Design the pivot that holds a latch and a contact lever to a plastic carrier in a breaker's mechanism. Both must stay free to turn.

Heights count from the face of the carrier's boss.
- Carrier: boss 4.5 mm deep, with a 1.58 mm hole right through.
- Contact lever: 1.52 mm thick, 2.35 mm hole, next to the boss.
- Latch: hub 3.7 mm long, 2.35 mm hole, on top of the lever.
- End play of the two together: 0.3 to 0.5 mm.
- A link of 1.5 mm wire sweeps past, its underside at 6.35 mm and its middle line never nearer than 2.6 mm to the pivot's axis.
- With the breaker on, the latch pushes sideways with about 20 N at 4.5 mm, and the lever with about 20 N the opposite way at 0.9 mm.
- The pivot goes in from the latch's side and is never removed.
- 1,000,000 a year.

End play must not depend on how hard the pin is pressed in, so a shoulder sets it. The bearing length is 2.2 mm in diameter and 5.6 mm long. It lands on the boss and leaves 5.6 - 1.52 - 3.7 = 0.38 mm.

Below it, a 1.6 mm shank 4.4 mm long presses into the carrier and stops 0.1 mm short of the far side. The head is 3.6 mm across and 0.7 mm thick. Its top lies at 6.3 mm, only 0.05 mm below the link's underside, which tolerances can use up. But the link passes beside the head, not over it: the wire stays 2.6 - 0.75 = 1.85 mm from the axis and the head reaches 1.8 mm. With the wire's middle at 7.1 mm, the gap to the head's chamfer is (2.6 + 7.1 - 1.8 - 6.05) / √2 - 0.75 = 0.56 mm.

The weakest section is the shank at the shoulder. The two loads oppose each other: 20 x (4.5 - 0.9) = 72 N mm, and over 0.40 mm³ that is about 180 MPa, which cold-worked C10C steel carries.

A stepped pin with a head is a natural cold-headed part: the shank is extruded and no metal is cut away. Chamfers at both ends and 5 µm of zinc finish it.

CAD program (CadQuery, mm):

```python
"""Latch pin. Origin under the head. Its shoulder lands on the carrier, which leaves latch and contact their end play."""

import cadquery as cq

PLAY = 0.1
PIN_D = 2.2
PIN_SHANK = 1.6
PIN_L = 10
PIN_HEAD = 3.6
PIN_HEAD_H = 0.7
ARM_Z = 0.9
LEVER_Z = 2.6
LEVER_T = 2
PIN_Z = LEVER_Z + LEVER_T + PLAY

head = cq.Workplane("XY").circle(PIN_HEAD / 2).extrude(PIN_HEAD_H)
body = cq.Workplane("XY").circle(PIN_D / 2).extrude(-PIN_Z - ARM_Z)
shank = cq.Workplane("XY").circle(PIN_SHANK / 2).extrude(-PIN_L)

result = head.union(body).union(shank).faces("<Z or >Z").edges().chamfer(0.25)
```
